Inside a square aluminium tube, 70 mm across and 650 long, a bronze piston 66 in diameter and 55 long is screwed on a ball screw's nut and slides with it. It must not turn with the screw. The piston has three slots, 14.3 mm wide, whose floors lie 28.5 mm from the axis; this part lies flat on the tube's wall and runs in one of them. From the tube's lower end, the piston covers 74 to 641 mm. M5 screws from outside hold the part through the 5 mm wall; those at 25 and 635 also pass through the fittings on the tube's ends. The screw's torque is 31 N·m, for short 72. The inside is greased and closed. We need 36 a year.

Bright flat bar of 14 × 6 mm does this almost as bought. It leaves 0.3 mm of play in the slot and 0.5 over its floor. C45 runs well against greased bronze, and the bar's drawn faces need no machining.

If one strip took all of the 72 N·m, at a radius of 31 mm, its flank would carry 2.3 kN. Over the piston's 55 mm and some 3 mm of overlap that is about 14 MPa, so three strips have plenty in hand.

I saw the bar to 640 mm, which leaves 5 mm free at each end of the tube and still covers the piston's whole way. Ten M5 threads go right through the 6 mm. The first and last match the end fittings, and eight more stand 70 mm apart between them, so the strip can't bow off the wall. They are tapped in a jig, and the screws are tightened with the piston run up beside them.

The part in FreeCAD (millimetres):

```python
"""Guide strip. Bright flat bar, greased; its screws are tightened with the piston run up beside them. Drawn about the z axis, with the tube's lower end at z = 300"""

import FreeCAD as App
import Part
from FreeCAD import Vector

COLLAR_TOP = 350
TUBE_Z = 300
TUBE_TOP = 950
STRIP_W = 14
STRIP_T = 6
STRIP_INSET = 5
STRIP_SCREWS_Z = range(390, 900, 70)
HEAD_SKIRT = 30

HEAD_LOW = TUBE_TOP - HEAD_SKIRT
COLLAR_SCREW_Z, HEAD_SCREW_Z = (TUBE_Z + COLLAR_TOP) / 2, (HEAD_LOW + TUBE_TOP) / 2
STRIP_HOLES_Z = (COLLAR_SCREW_Z, *STRIP_SCREWS_Z, HEAD_SCREW_Z)

guide = Part.makeBox(STRIP_T, STRIP_W, TUBE_TOP - TUBE_Z - 2 * STRIP_INSET,
                     Vector(-STRIP_T / 2, -STRIP_W / 2, TUBE_Z + STRIP_INSET))
holes = [Part.makeCylinder(5 / 2, STRIP_T + 2, Vector(-STRIP_T / 2 - 1, 0, z), Vector(1, 0, 0))
         for z in STRIP_HOLES_Z]
guide = guide.cut(holes)

result = guide
Part.show(result)
```
